- Clamp piece that holds a saw's sliding work guide at its set depth.
- It presses on two hardened steel pins, 3 mm thick and lying side by side, centres 9 mm apart. Datum: the plane across their tops.
- One countersunk screw, ISO 10642 M3 x 8, head 6.72 mm, comes from above midway between the pins. It pulls with about 1.5 kN.
- The pins lie in a round pocket, 12.6 mm across, whose floor is 1.5 mm below the datum. The clamp must not touch that floor.
- The screw head must not stand out; a hand may slide over it.
- The user loosens it often. Metal dust and oil.
- 6,000 needed each year.

The pins touch the clamp only along two lines, and soft steel would soon be dented there. So it is turned from 42CrMo4 and hardened.

A 12 mm disc covers both pins and fits the pocket. A 5.6 mm boss drops into the 6 mm gap between them and keeps the screw midway. It is 1.2 mm long and stays 0.3 mm off the pocket's floor, so the whole pull goes into the pins.

The boss also gives the screw its depth. Sinking the head 0.4 mm takes a countersink about 2.1 mm deep, and the disc is only 1.8 mm thick; without the boss the cone would break through underneath. The upper rim has a 0.7 mm chamfer for the hand.

CAD program (CadQuery, mm):

```python
"""Guide spacer, drawn on its side: +X is up, and X = 0 is the plane across the pins' tops."""

import cadquery as cq

LEAD = 0.7
LEG_D = 3
LEG_Y = 4.5
CLAMP_HEAD = 6.72
CLAMP_HOLE = 3.4
CLAMP_SUNK = 0.4
SPACER_D, SPACER_T, SPACER_BOSS = 12, 1.8, 1.2

spacer = (
    cq.Workplane("YZ")
    .circle(SPACER_D / 2)
    .extrude(SPACER_T)
    .edges(">X")
    .chamfer(LEAD)
    .faces("<X")
    .workplane()
    .circle((2 * LEG_Y - LEG_D - 0.4) / 2)
    .extrude(SPACER_BOSS)
    .faces(">X")
    .workplane()
    .cskHole(CLAMP_HOLE, CLAMP_HEAD + 2 * CLAMP_SUNK, 90)
)

result = spacer
```
